Before opening the coin trap of a washing machine, the owner pulls this plug from the end of an emergency drain hose and lets the water run out, then pushes it back. The hose is EPDM rubber with a 6 mm bore and 10 mm outside diameter. The plug must hold against 0.2 bar of suds at up to 90 °C, yet come out with wet fingers and no tool, again and again; 500,000 are wanted each year.

Water pushes on the plug with only 0.02 × π × 3² = 0.6 N, so the grip of the rubber is enough and no clip is needed. That keeps it a one-piece PP moulding.

The stem goes 12 mm into the hose. Two barbs of 6.6 mm diameter stretch the 6 mm bore by 10%, and each makes its own sealing ring. The tip narrows to 5.6 mm so that it finds the hole easily.

The head is 14 mm long, enough for finger and thumb, and as wide as the hose. Its flat shoulder stops against the hose's end.

A pin in the mould hollows the stem and most of the head, which saves plastic and limits sinking. The head stays closed by 2.5 mm at its outer end. Split slides form the barbs.

CAD program (OpenSCAD, mm):

```openscad
// Hose plug.

$fn = 96;

DRAFT = 0.6;
SLOPE = tan(DRAFT);
HOSE_D = 10;
HOSE_BORE = 6;
PLUG_GRIP = 14;

// Its long head is the grip
module plug() {
    r = HOSE_BORE / 2;
    top = PLUG_GRIP;
    teeth = [for (z = [-4, -8], proud = [0.05, 0.3]) [r + proud, z]];

    rotate_extrude()
        polygon([
            [0, top],
            [HOSE_D / 2 - 0.9, top],
            [HOSE_D / 2 - top * SLOPE, top - 0.8],
            [HOSE_D / 2, 0],
            [r + 0.05, 0],
            each teeth,
            [r - 0.2, -12],
            [r - 1, -12],
            [r - 1.25, top - 2.5],
            [0, top - 2.5],
        ]);
}

plug();
```
